This part tops the insulating core under a crystal-growing ampoule. It must let the seed end lose heat downward and sideways.

- Datum: the flat top of the core, on which the part stands. All heights are from here.
- Around it: a clear quartz tube, 94 mm bore. The part goes in and out with the core.
- Ampoule, on the same axis: a seed well 18 mm across from 20 to 80 mm, then a 45° cone, 78 mm across at 110 mm. The ampoule's seat on the tube begins at 118 mm; stay below it.
- A cooling rod, 20 mm across, ends at 10 mm.
- Three thermocouples, 4 mm thick, stand on a 26 mm circle and reach up to 70 mm.
- Outside the tube, an insulating jacket ends at 20 mm. Above it, heat can radiate out to cooler heaters.
- At most 1,280 °C, in air. The part carries only itself.
- 40 a year.

Since nothing rests on it, the head can be soft ceramic fibre board. It must be of the 1,600 °C grade: the common grade is classed for 1,260 °C, less than the 1,280 °C here. It is milled half from each face, and the vents are drilled in a jig.

- **Hollow:** 70 mm across and open right through, so the seed well faces the cooling rod. It leaves 20 mm outside the thermocouples.
- **Mouth:** the cone is 78 mm across at the head's top and would strike a straight 70 mm bore. A 45° chamfer of 9.7 mm runs parallel to the cone, 4 mm away, and leaves a 2 mm rim.
- **Vents:** twelve of 18 mm, alternating between 30 and 60 mm height. The lowest edge is at 21 mm, just above the jacket, so all of them look out through clear quartz. Together they open 12 x π x 9² = 3,050 mm². The stagger keeps about 17 mm of board between neighbours.
- **Outside:** 93.4 mm, 0.3 mm a side in the tube. The height is 110 mm, 8 mm below the ampoule's seat.

The part in FreeCAD (millimetres):

```python
"""Core head. Seed well and cone radiate into its hollow; the heat goes on down the cooling rod, and through the vents and the clear tube to the cooler zones."""

import FreeCAD as App
import Part
from FreeCAD import Vector

X = Vector(1, 0, 0)
Z = Vector(0, 0, 1)
CORE_R = 46.7
CORE_RIM = 44.7
CORE_HEAD_H = 110
CORE_HOLLOW = 70
CORE_VENT_D, CORE_VENTS = 18, [(30 + 30 * (k % 2), 30 * k) for k in range(12)]  # height and angle of each


def rod(d, start, way, length):
    return Part.makeCylinder(d / 2, length, start, way)


def tube(outer, inner, z0, z1):
    base = Vector(0, 0, z0)
    return Part.makeCylinder(outer, z1 - z0, base).cut(Part.makeCylinder(inner, z1 - z0, base))


head = tube(CORE_R, CORE_HOLLOW / 2, 0, CORE_HEAD_H)
chamfer = CORE_RIM - CORE_HOLLOW / 2
head = head.cut(Part.makeCone(CORE_HOLLOW / 2, CORE_RIM, chamfer, Vector(0, 0, CORE_HEAD_H - chamfer)))
for z, angle in CORE_VENTS:
    way = App.Rotation(Z, angle).multVec(X)
    head = head.cut(rod(CORE_VENT_D, Vector(0, 0, z), way, CORE_R + 1))

result = head
Part.show(result)
```
